Design the rear one of two frames that hold the front landing leg of a 40 kg drone inside its plastic hull. Measure from the aircraft's middle and from the hull's upper rim plane.

Neighbours:
- hull, inside: 125.7 mm to each side at the rim, leaning in by 3°, with its bottom 148.8 mm down and its lower corners rounded by about 40 mm
- floor, 152 mm wide and 3 thick, top face 128 mm down
- battery shelf, underside 55 mm down, to be carried here
- leg plate, 6 mm thick, middle 139.5 mm down; two tenons 28 mm wide at ±40 mm enter this frame by 5.8 mm
- an avionics tray 144 mm wide slides through above the floor, with units up to 83 mm below the rim and cables out to ±99.5 mm

Worst load: one foot lands alone, which brings 166 N upward and 56 N m about the aircraft's length axis through the tenons. Water may stand in the hull. 100 a year.

The load enters low, at two tenons, and has to reach the hull's sides round an opening for the tray. A closed ring does that better than a U. I cut it from 9 mm plywood by laser, which needs no tool at 100 a year, and seal it with paint against water.

The opening is 202 mm wide, so the cables pass, and leaves sides about 20 mm wide. Its lower corners have a 34 mm radius, because there the sill's bending turns up into the sides. An 18 mm cross bar closes the ring under the battery shelf and carries it. The frame ends there, since nothing above needs it.

The tenons' couple is 56/0.08 = 700 N, plus 83 N of lift. On 28 × 5.8 mm that presses with 4.8 MPa, which birch plywood takes. The mortises are 28.1 × 6.4 mm, and thickened epoxy fills their height. A slot 152.3 mm wide lets the floor run through in one piece. Between it and a mortise stand only 5.2 mm of wood. Alone under the 783 N, that strip would bend with 783 × 28/12 = 1830 N mm, which is 45 MPa and about its strength, so the floor has to be glued down on it. The sill and the corners remain to be load-tested.

The model, in CadQuery:

```python
"""Gear frame, laid flat: x from the aircraft's middle, y up from the hull's rim plane, front face on z = 0."""

import math
import cadquery as cq

SEAM = 0.075  # half the bond line between two half shells
BOND = 0.08  # bond line round ribs, frames and blocks
DRAFT_ANGLE = 3
DRAFT = math.tan(math.radians(DRAFT_ANGLE))
POD_WALL = 1.3
NOSE_Y, FIREWALL_Y = 892, -422
NOSE_PLAN, NOSE_SIDE = 330, 400
POD_PLAN = [(FIREWALL_Y, 119), (-200, 126), (0, 126), (200, 130), (NOSE_Y, 130)]  # y, half width
HULL_DEPTH = 150
HULL_ROWS = [(FIREWALL_Y, HULL_DEPTH, 7), (160, HULL_DEPTH, 7), (560, HULL_DEPTH, 4), (NOSE_Y, HULL_DEPTH, 2.2)]  # y, depth, fullness
HULL_POINTS = 24
HEAVY_FRAME = 9
DECK_FRAME_Y = 137
GEAR_BAY, GEAR_CORNER = 61, 34  # clear between the two frames of a landing leg; inside radius of the front pair
GEAR_FRAME_Y = DECK_FRAME_Y - GEAR_BAY - HEAVY_FRAME
OPENING = 202
FLOOR_Z, FLOOR_HALF, SHELF = -128, 76, 3
GEAR_PLATE = (132, GEAR_BAY, 6)
GEAR_TENON = (40, 28)
GEAR_PLATE_Z = POD_WALL + 0.25
TRIM_Z = -52
CROSS_BAR = 18
SIDES = (-1, 1)


def blend(rows, x):
    """The row at x, on smooth curves through the given rows that never overshoot them."""
    x = min(max(x, rows[0][0]), rows[-1][0])
    k = min(sum(r[0] <= x for r in rows), len(rows) - 1) - 1
    step = rows[k + 1][0] - rows[k][0]
    t = (x - rows[k][0]) / step

    def slope(j, i):
        near = [(rows[m + 1][i] - rows[m][i]) / (rows[m + 1][0] - rows[m][0]) for m in (max(j - 1, 0), min(j, len(rows) - 2))]
        return 2 * near[0] * near[1] / sum(near) if near[0] * near[1] > 0 else 0

    return [(1 + 2 * t) * (1 - t) ** 2 * rows[k][i] + t * (1 - t) ** 2 * step * slope(k, i) + t * t * (3 - 2 * t) * rows[k + 1][i] + t * t * (t - 1) * step * slope(k + 1, i)
            for i in range(1, len(rows[0]))]


def oval(t, power=2.0):
    return (1 - (1 - min(max(t, 0), 1)) ** power) ** (1 / power)


def pod_half(y):
    return blend(POD_PLAN, y)[0] * oval((NOSE_Y - y) / NOSE_PLAN)


def hull_sizes(y):
    depth, full = blend(HULL_ROWS, y)
    return pod_half(y), depth * oval((NOSE_Y - y) / NOSE_SIDE), full


def inside(y, inset):
    """The sizes of the section that lies inset under the outside, in the corners too."""
    half, high, full = hull_sizes(y)
    near = [(hull_sizes(y + inset * math.sin(a)), inset * math.cos(a)) for a in (math.pi * k / 24 for k in range(-12, 13))]
    w, h = (min(s[i] - r for s, r in near) for i in (0, 1))
    span = lambda a, b: 2 / math.hypot(1 / a, 1 / b)
    corner = (2 ** (-1 / full) * span(half, high) - min(half - w, high - h)) / span(w, h)
    fuller = min(max(-1 / math.log2(min(max(corner, 0.5), 0.99)), 2), 1.3 * full) - full
    return w, h, full + fuller * min((NOSE_Y - y) / 20, 1) ** 2


def arch(y, inset, length):
    """Points of the hull's section, from the right rim over to the left, that fits all the way from y along the length."""
    half, high, full = (min(pair) for pair in zip(inside(y, inset), inside(y + length, inset)))
    points = []
    for a in (math.pi * k / HULL_POINTS for k in range(HULL_POINTS + 1)):
        r = (abs(math.cos(a)) ** full + abs(math.sin(a)) ** full) ** (-1 / full)
        z = high * r * math.sin(a)
        points.append(((half - DRAFT * z) * r * math.cos(a), -(z + SEAM)))
    points[0], points[-1] = (half, 0), (-half, 0)
    return points


# the frame's outline, cut off below the seam rails
points = arch(GEAR_FRAME_Y, POD_WALL + BOND, HEAVY_FRAME)
trim = TRIM_Z - SHELF - 0.05
frame = (
    cq.Workplane("XY")
    .spline(points, parameters=list(range(len(points))))
    .close()
    .extrude(HEAVY_FRAME)
    .cut(cq.Workplane("XY", origin=(0, trim, 0)).box(300, 1 - trim, HEAVY_FRAME, centered=(True, False, False)))
)

# For the floor and the avionics, closed by the cross bar that carries the battery shelf.
opening = (
    cq.Workplane("XY", origin=(0, FLOOR_Z - 1, 0))
    .box(OPENING, trim - CROSS_BAR - (FLOOR_Z - 1), HEAVY_FRAME, centered=(True, False, False))
    .edges("|Z and <Y")
    .fillet(GEAR_CORNER)
)
floor = (
    cq.Workplane("XY", origin=(0, FLOOR_Z - SHELF / 2 + 0.5, 0))
    .box(2 * FLOOR_HALF + 0.3, SHELF + 1.1, HEAVY_FRAME, centered=(True, True, False))
)

mortises = (
    cq.Workplane("XY")
    .pushPoints([(s * GEAR_TENON[0], GEAR_PLATE_Z + 1.5 * GEAR_PLATE[2] + 0.05 - HULL_DEPTH - SEAM) for s in SIDES])
    .rect(GEAR_TENON[1] + 0.1, GEAR_PLATE[2] + 0.4)  # as narrow as the laser cuts this plywood; thickened epoxy fills it
    .extrude(HEAVY_FRAME)
)

result = frame.cut(opening).cut(floor).cut(mortises)
```
